- Shelf for the fuses and the operator's service cup of a warehouse robot, above its rear left caster.
- Datum: the caster's swivel axis; x to the right, y forward.
- It rests on three posts of 12 diameter, M5 in their ends, at (66, 56), (-53, 61) and (68, -45).
- On it stand a main fuse with M4 feet at (-10, 80) and (60, 80), a branch fuse at (-10, -35) and (50, -35), and the cup at (-34, 43) and (-34, -17). Feet are 3 thick, the cup's 4.
- There is no access to the underside once it is fitted.
- A 12 mm post stands at (83, -22). The body shell lies beyond x = -80, but behind y = -30 it curves in: at y = -53 the panel in its corner reaches x = -50. Ahead of y = 125 a suspension arm moves through this level.
- Load: 0.5 kg, and a hand pushing the cup with 100 N, 34 above the tray.
- 300 a year.

Nobody can hold a nut below, so the tray itself carries the threads. At 6 mm thick, aluminium 6061 gives the M4 screws 5 to 6 mm of thread. That also makes it stiff: the 100 N push on the cup is only 3.4 N m, spread over three posts.

The outline follows what stands on it. It runs from -61 to 75 in x and from -53 to 98 in y, which holds all the feet. The right edge passes 2 mm from the post at (83, -22). One rear edge is slanted and the front left corner is notched; all corners are rounded by 6.

Three plain 5.5 holes sit over the posts, and six M4 threads take the fuses and the cup. Everything lies in one plane, so the tray is laser cut, drilled in a jig, tapped and anodised, without a bend.

CAD program (CadQuery, mm):

```python
"""Power tray."""

import cadquery as cq


def grid(dx, dy, x=0, y=0):
    """The four corners of a dx by dy pattern about (x, y)."""
    return [(x + i * dx / 2, y + j * dy / 2) for j in (-1, 1) for i in (1, -1)]


def pair(dx, y=0):
    """Two points dx apart, right then left."""
    return [(dx / 2, y), (-dx / 2, y)]


def shifted(points, *offsets):
    """A pattern repeated at each offset."""
    return [(x + dx, y + dy) for dx, dy in offsets for x, y in points]


CLEAR = {3: 3.4, 4: 4.5, 5: 5.5, 6: 6.6, 8: 9, 10: 11}  # ISO 273 medium
SERVICE_Y = -268
CASTERS = grid(490, 600)
FUSE = (56, 24, 23, [(-20, 0), (20, 0)])
BRANCH_FUSE = (46, 18, 15, [(-15, 0), (0, 0), (15, 0)])
FOOT_L = 14
FUSE_AT = (25, 80)
BRANCH_FUSE_AT = (20, -35)
TRAY_T = 6
TRAY_HOLES = [(-66, 56), (53, 61), (-68, -45)]
TRAY_OUTLINE = [(-75, -53), (-15, -53), (61, -35), (61, 69), (23, 69), (23, 98), (-75, 98)]  # drawn for the right side; tray(-1) mirrors it and TRAY_HOLES in x
CUP_X = -297
CUP_HOLES = [(-11, -18), (49, -18)]


def unit_holes(unit):
    return pair(unit[0] + FOOT_L)


def tray(side):
    return (
        cq.Workplane("XY")
        .polyline([(side * x, y) for x, y in TRAY_OUTLINE])
        .close()
        .extrude(TRAY_T)
        .edges("|Z")
        .fillet(6)
        .pushPoints([(side * x, y) for x, y in TRAY_HOLES])
        .circle(CLEAR[5] / 2)
        .cutThruAll()
    )


x, y = CASTERS[1]
plate = (
    tray(-1)
    .pushPoints(shifted(unit_holes(FUSE), FUSE_AT) + shifted(unit_holes(BRANCH_FUSE), BRANCH_FUSE_AT))
    .circle(4 / 2)
    .cutThruAll()
    .pushPoints([(CUP_X - out - x, SERVICE_Y - aft - y) for aft, out in CUP_HOLES])
    .circle(4 / 2)
    .cutThruAll()
)

result = plate
```
